Half of a cardan joint at the end of a telescopic drive shaft, which turns a robot's tool. Datum: the joint's centre, pins along x, shaft along z.

- A cross with its thrust washers, 22 mm in all, fits between two needle bearings, 10 mm outside and 9 long, pressed in on the x axis.
- The mating yoke's ears lie along y, out to 20.1 mm. They are 15 wide with round ends, and swing 45° each way about x.
- Two 12 mm rods start at z 12, 22 mm from the axis on opposite sides, 21° round from x. Each has a 4.2 mm radial cross hole 7.5 mm from its end, for a 4 × 18 pin.
- Torque 7 N m lasting, 16 peak.
- A 20 mm polyurethane buffer can strike the shaft side, on the axis, with 2.3 kN.
- 300 a year.

The mating ears decide the shape. At 45° their outer corner reaches √(20.1² + 7.5²) × sin 65.5° = 19.5 mm up the shaft, so the fork's slot runs on through the body to z 20.

The ears stand 22.2 mm apart, which leaves the cross 0.2 mm of end play. They are 9 mm thick, the bearings' length, and 15 wide. The body is 64 × 30 mm, turned 21° to follow the rods, and ends at z 27. Each rod gets a blind seat 15 mm deep, with 0.03 mm of slip for bonding, and a radial pin hole.

Over the slot a 7 mm bridge remains. A 2.3 kN hit in its middle gives 2300 × 22.2/4 over 245 mm³, or 52 MPa, which is modest for 7075-T6.

It is milled from a block in two set-ups, and the ears are reamed in line in a third, so both bearings share one axis. The pin holes lie 21° off that axis and open at opposite ends, so the third set-up is on an indexing head, which turns the part about z to drill and ream them too.

The model, in CadQuery:

```python
"""Rod yoke. The fork runs on through its body, where the other yoke's ears swing."""

import math
import cadquery as cq

DRILL_POINT = 0.3  # times the diameter, 118 degrees
PIN_PRESS, PIN_SLIP = 0.03, 0.03  # off and on the reamed hole of a bought pin or ground rod that is pressed in, or slips in
LEAD_IN = 0.5
NEEDLE_D = 10
NEEDLE_PRESS = 0.03
EAR_GAP, EAR_T, EAR_W, YOKE_REACH = 22.2, 9, 15, 20  # the end play of a cross lets it shift, but not turn
YOKE_W, YOKE_T, YOKE_FACE = 30, 17, 27
ROD_D, ROD_R, ROD_BOSS = 12, 22, 10
ROD_SEAT = 15
ROD_PIN = 4
ROD_PIN_LENGTH = 18
ROD_TURN = 21  # a rod pair against its yoke's pins: the same yoke at both ends phases the two joints alike, and sets the pairs twice this apart


def polar(r, angle):
    return r * math.cos(math.radians(angle)), r * math.sin(math.radians(angle))


def circle_of(pcd, count, first=0):
    return [polar(pcd / 2, first + k * 360 / count) for k in range(count)]


def revolved(*points):
    """A section through (radius, z) points, revolved about Z."""
    return cq.Workplane("XZ").polyline(points).close().revolve(360, (0, 0), (0, 1))


def drilled(d, depth):
    """A blind hole, down from z = 0, with the drill's point."""
    return revolved((0, 0), (d / 2, 0), (d / 2, -depth), (0, -depth - DRILL_POINT * d))


def bore(d, depth):
    """A fitting bore, down from z = 0, with a lead-in at its mouth."""
    r = d / 2
    return revolved((0, 0), (r + LEAD_IN, 0), (r, -LEAD_IN), (r, -depth), (0, -depth))


def yoke_ear(start):
    """A round-ended ear, reamed for its needle bearing, that stands down from z = YOKE_REACH."""
    return (
        cq.Workplane("YZ", origin=(start, 0, 0))
        .moveTo(-EAR_W / 2, YOKE_REACH)
        .lineTo(-EAR_W / 2, 0)
        .threePointArc((0, -EAR_W / 2), (EAR_W / 2, 0))
        .lineTo(EAR_W / 2, YOKE_REACH)
        .close()
        .moveTo(0, 0)
        .circle((NEEDLE_D - NEEDLE_PRESS) / 2)
        .extrude(EAR_T)
    )


ROD_PLACES = circle_of(2 * ROD_R, 2, ROD_TURN)
ROD_PIN_AT = ROD_SEAT / 2

yoke = (
    cq.Workplane("XY", origin=(0, 0, YOKE_FACE - YOKE_T))
    .rect(2 * (ROD_R + ROD_BOSS), YOKE_W)
    .extrude(YOKE_T)
    .edges("|Z")
    .fillet(ROD_BOSS)
    .rotate((0, 0, 0), (0, 0, 1), ROD_TURN)
    .cut(cq.Workplane("XY").box(EAR_GAP, 2 * YOKE_W, YOKE_REACH, centered=(True, True, False)))
    .union(yoke_ear(EAR_GAP / 2))
    .union(yoke_ear(-EAR_GAP / 2 - EAR_T))
)

for x, y in ROD_PLACES:
    yoke = yoke.cut(bore(ROD_D + PIN_SLIP, ROD_SEAT).translate((x, y, YOKE_FACE)))

# the two radial holes that pin a pair of rods
pin_hole = (
    drilled(ROD_PIN - PIN_PRESS, ROD_PIN_LENGTH)
    .rotate((0, 0, 0), (0, 1, 0), 90)
    .translate((ROD_R + ROD_BOSS, 0, YOKE_FACE - ROD_PIN_AT))
)
for side in (0, 180):
    yoke = yoke.cut(pin_hole.rotate((0, 0, 0), (0, 0, 1), ROD_TURN + side))

result = yoke
```
